A robot's track is kept tight by a sliding block that a spring pushes forward. The block has a blind bore, open to the rear, 19.5 mm wide and 134 deep to the start of its 118° drill point, which is the datum. In it lies a spring of 19 mm outside and 12 inside, 89 mm long when fitted, with 720 N. Design what stands between the spring and the tip of an M12 adjusting screw behind it. The block may creep 24 mm forward, but must not be pushed back past the fitted length when the track pulls in reverse, with up to 7 kN. Two M10 screws in the block, 125 mm from the datum, leave 13.8 mm between their tips; they should hold spring and part in when the adjusting screw is run out. Wet and dirty; 200 a year.

One piece has to seat the spring and also take 7 kN past it. I turn a pin with a head from 304, because water will stand in the bore and the pin must still slide after years.

The head is 19.3 mm, an easy fit in the bore, and covers the spring's end. The nose is 11 mm, inside the 12 mm coil, and reaches through the spring to the bore's end. There it carries a cone that matches the drill point. At the fitted length it touches, so the reverse pull runs through solid metal: 7,000 / 95 = 74 MPa. The spring never sees it.

The head is too wide for the 13.8 mm between the screw tips, which cage it, while the M12 screw passes. It is 6 mm thick. With the block fully forward, the M10 screws come to 1 mm from it, so a head of more than 7 mm would cut the travel.

The model, in build123d:

```python
"""Plunger. Seats the take-up spring on the jack screw, and its nose is the slide's back stop, which takes the pull in reverse.
With the jack screw run out, its head meets the tips of the slide's rear screws: the spring is caged, and the slide is free.
The origin is under the head, where the spring bears, and z points to the rear; at the fitted length the start of the drill point lies at z = -89"""

from build123d import *

SLIDE_BORE = 19.5
PLUNGER_HEAD = 6
PLUNGER_NOSE = 11
TAKE_UP = dict(wire=3.5, outer=19, active_coils=19.5, free_length=123, fitted_length=89, grade="EN 10270-2 TDSiCr, 1910 MPa")  # 720 N, and 210 at the end of its travel


def outline(points, plane=Plane.XY, radius=0):
    """A sketch with straight sides, its corners rounded if a radius is given."""
    area = sum(a[0] * b[1] - a[1] * b[0] for a, b in zip(points, [*points[1:], points[0]]))
    with BuildSketch(plane) as sketch:
        Polygon(*(points if area > 0 else points[::-1]), align=None)
        if radius:
            fillet(sketch.vertices(), radius)
    return sketch.sketch


def half_section(*corners):
    """The section of a turned piece through corners (diameter, z) or (diameter, z, chamfer)."""
    spots, points = [Vector(c[0] / 2, c[1]) for c in corners], []
    for k, corner in enumerate(corners):
        here, near = spots[k], (spots[k - 1], spots[(k + 1) % len(spots)])
        points += [here + (other - here).normalized() * corner[2] for other in near] if len(corner) > 2 else [here]
    return outline([(p.X, p.Y) for p in points], Plane.XZ)


d = SLIDE_BORE - 0.2
cone = [(across, -TAKE_UP["fitted_length"] - 0.3 * (SLIDE_BORE - across)) for across in (6, PLUNGER_NOSE)]  # seats in the drill's point
with BuildPart() as plunger:
    revolve(half_section((0, cone[0][1]), *cone, (PLUNGER_NOSE, 0), (d, 0), (d, PLUNGER_HEAD, 0.3), (0, PLUNGER_HEAD)), Axis.Z)

result = plunger.part
```
